Design the wheel of a six-wheeled rover that climbs walls; it must be as light as possible. It is driven through its own teeth and turns freely on a fixed pin.

Datum: the inner face of the toothed part, z outward along the axle.

- Driving gear: 12 teeth, module 0.8, 20 degrees, shift +0.3, axis 26.4 away, ending at z 2.0.
- Pin: 1.5 shank; head 2.8 across and 0.5 high, its underside at z 9.9.
- Frame boss: 3.0 across at its end, z 2.95.
- Tyre: soft ring, 42.8 bore, 50 outside, 8.9 wide, from z 3.3.
- A 3 mm screwdriver must pass through, 14 off the axis.

Loads: 0.8 N on the tyre, and 35 mN m at stall. Falls of 1.5 m onto hard floors happen. The moulds take four slides. Yearly need: 1,200,000.

The given centre distance and module call for 54 teeth, with a shift of -0.3 to match the mate. I put them on a ring 2.6 wide, so 2.0 meshes. At stall they carry 35 / 21.6 = 1.6 N.

PP is light and gives in a fall, and one moulding joins ring, drum, spokes and hub. The drum is 44 across, so the tyre stretches by 1.2, between flanges 0.7 high. Eighteen oval holes save mass and let the tyre key in. Four slides form the seat and the holes, so the holes run along each slide's travel, not toward the axle.

Four pairs of spokes, 1.2 wide, dish from the hub down to the inner end of the drum. The open quarters between them pass the screwdriver.

The hub's 1.65 bore runs from z 3.1 to 9.75, so the middle of the tyre, at z 7.75, lies over the bearing. This leaves 0.15 of play at each end. The pin's head sits in a 3.1 recess.

CAD program (CadQuery, mm):

```python
"""Wheel."""

import math
import cadquery as cq

DRAFT = 0.6
SLOPE = math.tan(math.radians(DRAFT))
LEAD_IN = 0.3
RING = (0.8, 54, -0.3, 1)
PRESSURE_ANGLE = 20
BACKLASH = 0.2  # in modules, for a pair


def tip_radius(teeth):
    module, count, shift, addendum = teeth
    return module * (count / 2 + shift + addendum)


def polar(radius, angle, centre=(0, 0)):
    return centre[0] + radius * math.cos(math.radians(angle)), centre[1] + radius * math.sin(math.radians(angle))


WHEEL_W = 12.9
RING_FACE, RING_BORE_R = 2.6, 19.7
WHEEL_WALL, DRUM_R, LIP_R = 0.7, 22, 22.7
TYRE_Z = RING_FACE + WHEEL_WALL
TYRE_W = WHEEL_W - WHEEL_WALL - TYRE_Z
DRUM_HOLES, DRUM_HOLE_W, DRUM_HOLE_L, DRUM_HOLE_Z = 18, 4.2, 6.6, 7.2
DISH_TOP, DISH_T = 9.7, 1.2
PAIR_GAP, WHEEL_SPOKE_W, PAIR_ROOT_R, CROTCH_R = 5.4, 1.2, 4.4, 2.5
HUB_R, HUB_FOOT, CAP_R, CAP_TOP, CAP_BORE_D, CAP_DEPTH = 1.55, 3.1, 2.3, 10.4, 3.1, 0.65
BLEND_R = 3.6  # where the cap runs out into the dish
AXLE_PIN = (1.5, 11, 2.8, 0.5, 2.5, 1.1)
RUN_FIT = 0.15  # on the diameter


def gear_outline(teeth):
    """A spur gear with one tooth on +x; each flank is an arc through three points of the involute."""
    module, count, shift, _ = teeth
    alpha = math.radians(PRESSURE_ANGLE)
    base, root, tip = module * count / 2 * math.cos(alpha), module * (count / 2 + shift - 1.25), tip_radius(teeth)

    def half(radius):
        roll = math.acos(base / radius)
        thickness = math.pi / 2 + 2 * shift * math.tan(alpha) - BACKLASH / 2
        return math.degrees(thickness / count + math.tan(alpha) - alpha - math.tan(roll) + roll)

    radii, pitch = (root, (root + tip) / 2, tip), 360 / count
    outline = cq.Workplane("XY").moveTo(*polar(root, -half(root)))
    for k in range(count):
        rise, fall = ([polar(r, k * pitch + way * half(r)) for r in radii] for way in (-1, 1))
        outline = outline.threePointArc(rise[1], rise[2]).lineTo(*fall[2]).threePointArc(fall[1], fall[0])
        if k < count - 1:
            outline = outline.lineTo(*polar(root, (k + 1) * pitch - half(root)))
    return outline.close()


def dish(thickness):
    """The dome in which the wheel's spokes lie."""
    edge, rise = DRUM_R - WHEEL_WALL, DISH_TOP - TYRE_Z
    radius = (edge**2 + rise**2) / (2 * rise)
    x, z = polar(radius, 90 - math.degrees(math.asin(edge / radius)) / 2, (0, DISH_TOP - radius))
    return (
        cq.Workplane("XZ")
        .moveTo(0, DISH_TOP)
        .threePointArc((x, z), (edge, TYRE_Z))
        .lineTo(edge, TYRE_Z - thickness)
        .threePointArc((x, z - thickness), (0, DISH_TOP - thickness))
        .close()
        .revolve(360, (0, 0, 0), (0, 1, 0))
    )


def drum_holes(direction):
    # The oval holes run along the slide that draws them, not toward the axle
    angles = [(90 + k * 360 / DRUM_HOLES - direction + 180) % 360 - 180 for k in range(DRUM_HOLES)]
    holes = cq.Workplane("YZ")
    for angle in (a for a in angles if abs(a) < 45):
        holes = holes.moveTo(polar(DRUM_R - WHEEL_WALL, angle)[1], DRUM_HOLE_Z).ellipse(
            polar(DRUM_HOLE_W / 2, angle)[0], DRUM_HOLE_L / 2
        )
    return holes.extrude(LIP_R).rotate((0, 0, 0), (0, 0, 1), direction)


def wheel_drum():
    inside = DRUM_R - WHEEL_WALL
    drum = (
        cq.Workplane("XZ")
        .polyline([
            (RING_BORE_R - 1, RING_FACE), (LIP_R, RING_FACE), (LIP_R, TYRE_Z), (DRUM_R, TYRE_Z),
            (DRUM_R, TYRE_Z + TYRE_W), (LIP_R, TYRE_Z + TYRE_W), (LIP_R, WHEEL_W), (inside, WHEEL_W),
            (inside - (WHEEL_W - TYRE_Z) * SLOPE, TYRE_Z), (RING_BORE_R - 1, TYRE_Z),
        ])
        .close()
        .revolve(360, (0, 0, 0), (0, 1, 0))
        .faces(">Z")
        .edges()
        .fillet(LEAD_IN)
    )
    for direction in (0, 90, 180, 270):
        drum = drum.cut(drum_holes(direction))
    return drum


def wheel_spokes():
    pitch = PAIR_GAP + 2 * WHEEL_SPOKE_W + LIP_R
    gaps = (
        cq.Workplane("XY")
        .polarArray(PAIR_ROOT_R + LIP_R / 2, 0, 360, 4)
        .slot2D(LIP_R, PAIR_GAP)
        .extrude(WHEEL_W)
    )
    quarters = (
        cq.Workplane("XY")
        .rarray(pitch, pitch, 2, 2)
        .rect(LIP_R, LIP_R)
        .extrude(WHEEL_W)
        .edges("|Z")
        .fillet(CROTCH_R)
    )
    return cq.Workplane("XY").circle(LIP_R).extrude(WHEEL_W).cut(gaps).cut(quarters).intersect(dish(DISH_T))


def wheel_hub():
    under = DISH_TOP - DISH_T / 2
    return (
        cq.Workplane("XZ")
        .polyline([
            (BLEND_R, under), (HUB_R + (under - HUB_FOOT) * SLOPE, under), (HUB_R, HUB_FOOT), (0, HUB_FOOT),
            (0, CAP_TOP), (CAP_R - LEAD_IN, CAP_TOP), (CAP_R, CAP_TOP - LEAD_IN),
        ])
        .radiusArc((BLEND_R, under + LEAD_IN), -BLEND_R)
        .close()
        .revolve(360, (0, 0, 0), (0, 1, 0))
    )


def bore_with_lead_in(diameter, length, lead=0.2):
    """A bore from z = 0 to length, with a lead-in at both ends."""
    r = diameter / 2
    return (
        cq.Workplane("XZ")
        .polyline([(0, 0), (r + lead, 0), (r, lead), (r, length - lead), (r + lead, length), (0, length)])
        .close()
        .revolve(360, (0, 0, 0), (0, 1, 0))
    )


cap_bore = cq.Workplane("XY", origin=(0, 0, CAP_TOP - CAP_DEPTH)).circle(CAP_BORE_D / 2).extrude(CAP_DEPTH)
axle_bore = bore_with_lead_in(AXLE_PIN[0] + RUN_FIT, CAP_TOP - CAP_DEPTH - HUB_FOOT).translate((0, 0, HUB_FOOT))

result = (
    gear_outline(RING)
    .extrude(RING_FACE)
    .union(wheel_drum())
    .cut(cq.Workplane(obj=cq.Solid.makeCone(RING_BORE_R, RING_BORE_R - WHEEL_W * SLOPE, WHEEL_W)))
    .union(wheel_spokes())
    .union(wheel_hub())
    .cut(cap_bore)
    .cut(axle_bore)
)
```
